Operators set the eye spacing of a binocular by swinging one eyepiece housing against the other. The hinge should feel smooth, stay where it is left, and never need grease, because it surrounds a light path.

This part lies between the two bearing faces. Both are aluminium, 39 mm in diameter, and stand 0.8 mm apart. Through them runs a fixed tube of 25.96 mm. The lower face has three notches for screw heads, each 5 mm wide and open from 14.9 mm radius outwards, 120° apart.

A spring presses the faces together with 100 N. The swing is about 57°. The whole hinge should take roughly 0.5 Nm to move, part of which comes from the spring's other end. Nothing may stick out beyond the 39 mm faces. One per microscope, 100 a year.

Aluminium rubbing on aluminium would scratch and shed, so a plastic washer has to part the faces. Acetal runs dry and starts without a jerk.

I use almost the whole face: 38.6 mm outside, 26.1 mm inside, which is loose on the 25.96 mm tube. With the notches taken off, about 580 mm² still bears, at 100 / 580 = 0.17 MPa. That is low enough for the 0.8 mm ring to bridge the 5 mm notches.

The outside is smaller than the faces because the ring, with 0.14 mm of play on the tube, can shift sideways by 0.07 mm. At the full 39 mm it would then stick out beyond the faces by as much. At 38.6 mm it stays 0.13 mm within them, which leaves room for the tolerances of turning.

Friction at a mean radius of 16.2 mm, with a coefficient of 0.2, gives 100 x 0.2 x 0.0162 = 0.32 Nm. That leaves the spring's end to supply the rest of the 0.5 Nm. The coefficient is an assumption, so the feel must be tested.

The ring is turned and parted from bar. A mould would never pay at 100 a year.

The model, in CadQuery:

```python
"""Knuckle washer. The upper face of the hinge bears on it"""

import cadquery as cq

HINGE_D = 39
HINGE_JOURNAL = 26
KNUCKLE_WASHER_T = 0.8


result = (
    cq.Workplane("XY")
    .circle((HINGE_D - 0.4) / 2)  # stays within the faces when it shifts on the tube
    .circle((HINGE_JOURNAL + 0.1) / 2)
    .extrude(KNUCKLE_WASHER_T)
)
```
